Round the filler neck of a robot's clean-water tank lies a plastic tray that catches spilt water. The tray's opening is larger than the neck, and the gap between them must be sealed, since there are electrics below.

Measured from the neck's axis and the tray's upper face:
- neck 120 mm outside, rotationally moulded HDPE, standing 17 mm above the tray;
- tray opening 130 mm across, in flat ABS 3 mm thick;
- the rubber flange of the tray's drain comes to within 73 mm of the axis on one side.

The seal sees only a shallow puddle, with detergent, and small movements between tank and tray. It stays in place for the machine's life. Yearly need: 1,000.

A flat rubber ring bridges the gap: it grips the neck with its inner edge and is bonded to the tray with its outer part. It needs no moulded shape, so I cut it from 3 mm EPDM sheet on a steel-rule die, which costs little at this volume. EPDM stands water and detergent.

The hole is 115 mm, 5 mm less than the neck. It stretches by 4.3% and is easy to push on by hand. A rotationally moulded neck varies by about 1%, 1.2 mm here, and a die-cut hole in rubber by some 0.5 mm. A hole of 118.4 mm would stretch by only 1.4%, and the smallest neck could stand loose in the largest hole, above the electrics. At 115 mm the smallest neck still stretches it by about 3%.

Outside it is 138 mm as cut. Stretched over the neck it grows by about 4.5 mm, to 142.5 mm. That puts 6 mm of rubber on the tray all round for the adhesive, and stops 1.7 mm short of the drain's flange. Cut to 144 mm, it would grow to over 148 mm and run onto the flange. The free 5 mm between neck and tray flexes when the two move.

CAD program (CadQuery, mm):

```python
"""Filler collar."""

import cadquery as cq

CLEAN_NECK = (120, 0, 20)
COLLAR_W = 9  # as cut; stretched, it still stops short of the drain's flange
COLLAR_T = 3
COLLAR_GRIP = 2.5  # all round; the smallest neck still stretches the largest hole

# stretched over a neck, and bonded to the spill tray
result = (
    cq.Workplane("XY")
    .circle(CLEAN_NECK[0] / 2 + COLLAR_W)
    .circle(CLEAN_NECK[0] / 2 - COLLAR_GRIP)
    .extrude(COLLAR_T)
)
```
